Each arc chute of a contactor swings open for service, and this part must hold it shut yet let go to a finger, without tools. The chute carries a screw head, 8.5 mm in diameter, that stands 4.5 mm proud of the outer face of a 2 mm steel side plate; with the head's centre as datum, two 2 mm rivets in that plate lie 35 and 49 mm away on one line, and the opening head moves square to this line. There are 15 mm of free width outside the plate, the air is dry but sees hot gas from the arc, and 36,000 are needed a year.

The clip has to spring 4.5 mm outward to clear the screw head. A leaf of 301 spring strip, 0.5 mm thick and 11 mm wide, does this from the nearer rivet:

- Force: 3 x 190,000 x 0.115 / 35³ = 1.5 N/mm, so about 7 N at the head.
- Stress: 7 x 35 / (11 x 0.5²/6) = about 530 MPa, which hard strip takes.

An 11 x 9.5 mm slot drops over the head with 0.5 mm to spare on each side in the direction of opening. On the side where the head leaves, a lip is flared outward by 55°. It rises about 6.5 mm, more than the head stands proud, so the closing chute lifts the clip by itself. The same lip is the finger grip. Its 3 mm bend radius is six times the thickness, which suits hard strip.

The blank is cut in a compound die and the lip is then bent.

The part in OpenSCAD (millimetres):

```openscad
// Chute clip.

$fn = 96;

CLIP_T = 0.5;
CLIP_RIVETS = [35, 49];
RIVET_D = 2.1;

BEND_X = [-14, 8];   // ends of the bend line
BEND_Y = 7.7;
BEND_ANGLE = 55;     // downwards
BEND_RADIUS = 3;     // inside

eps = 0.01;

// A leaf whose slot catches the head of the chute's top screw; its flared lip is the grip and lead-in.
CORNERS = [
    [-55, -5.5, 2], [-14, -5.5, 2], [-8, -7, 2], [8, -7, 6], [8, 10, 1],
    [0, 15.5, 5], [-14, 15.5, 3], [-14, 5.5, 0.5], [-55, 5.5, 2]
];

function unit(v) = v / norm(v);
function xy(corner) = [corner[0], corner[1]];

// The arc of radius r that rounds corner b between its neighbours a and c.
function rounded(a, b, c, r) =
    let (
        u = unit(a - b),
        v = unit(c - b),
        half = acos(u * v) / 2,
        centre = b + unit(u + v) * r / sin(half),
        first = b + u * r / tan(half) - centre,
        from = atan2(first[1], first[0]),
        sweep = (180 - 2 * half) * sign(cross(b - a, c - b)),
        steps = max(2, ceil($fn * abs(sweep) / 360))
    )
    [for (i = [0:steps]) let (a = from + sweep * i / steps) centre + r * [cos(a), sin(a)]];

// A face through corners [x, y, r], each rounded to its radius.
module outline(corners) {
    n = len(corners);
    polygon([
        for (i = [0:n - 1])
            each rounded(xy(corners[(i + n - 1) % n]), xy(corners[i]), xy(corners[(i + 1) % n]), corners[i][2])
    ]);
}

function rectangle(x0, x1, y0, y1, radius) =
    [[x0, y0, radius], [x1, y0, radius], [x1, y1, radius], [x0, y1, radius]];

function k_factor(t, radius) = radius <= t ? 0.38 : radius <= 3 * t ? 0.43 : 0.5;

function allowance(t, radius, angle = 90) = angle * PI / 180 * (radius + k_factor(t, radius) * t);

zone = allowance(CLIP_T, BEND_RADIUS, BEND_ANGLE);
bend_start = BEND_Y - zone / 2;
bend_end = BEND_Y + zone / 2;

module clip_flat() {
    difference() {
        outline(CORNERS);
        for (s = CLIP_RIVETS)
            translate([-s, 0]) circle(d = RIVET_D);
        outline(rectangle(-5.5, 5.5, -4.75, 4.75, 4.5));
    }
}

// The part of the flat between y0 and y1.
module strip(y0, y1) {
    linear_extrude(CLIP_T)
        intersection() {
            clip_flat();
            translate([-60, y0]) square([80, y1 - y0]);
        }
}

// The bent zone, with a short straight tongue into the sheet on either side.
module bend() {
    steps = ceil($fn * BEND_ANGLE / 360);
    inner = BEND_RADIUS;
    outer = BEND_RADIUS + CLIP_T;
    along = eps * [cos(BEND_ANGLE), -sin(BEND_ANGLE)];
    out = [sin(BEND_ANGLE), cos(BEND_ANGLE)];

    translate([BEND_X[0], bend_start, -BEND_RADIUS])
        rotate([90, 0, 90])
            linear_extrude(BEND_X[1] - BEND_X[0])
                polygon(concat(
                    [[-eps, outer]],
                    [for (i = [0:steps]) let (a = BEND_ANGLE * i / steps) outer * [sin(a), cos(a)]],
                    [outer * out + along, inner * out + along],
                    [for (i = [steps:-1:0]) let (a = BEND_ANGLE * i / steps) inner * [sin(a), cos(a)]],
                    [[-eps, inner]]
                ));
}

module clip() {
    union() {
        strip(-20, bend_start);
        bend();
        translate([0, bend_start, -BEND_RADIUS])
            rotate([-BEND_ANGLE, 0, 0])
                translate([0, -bend_end, BEND_RADIUS])
                    strip(bend_end, 20);
    }
}

clip();
```
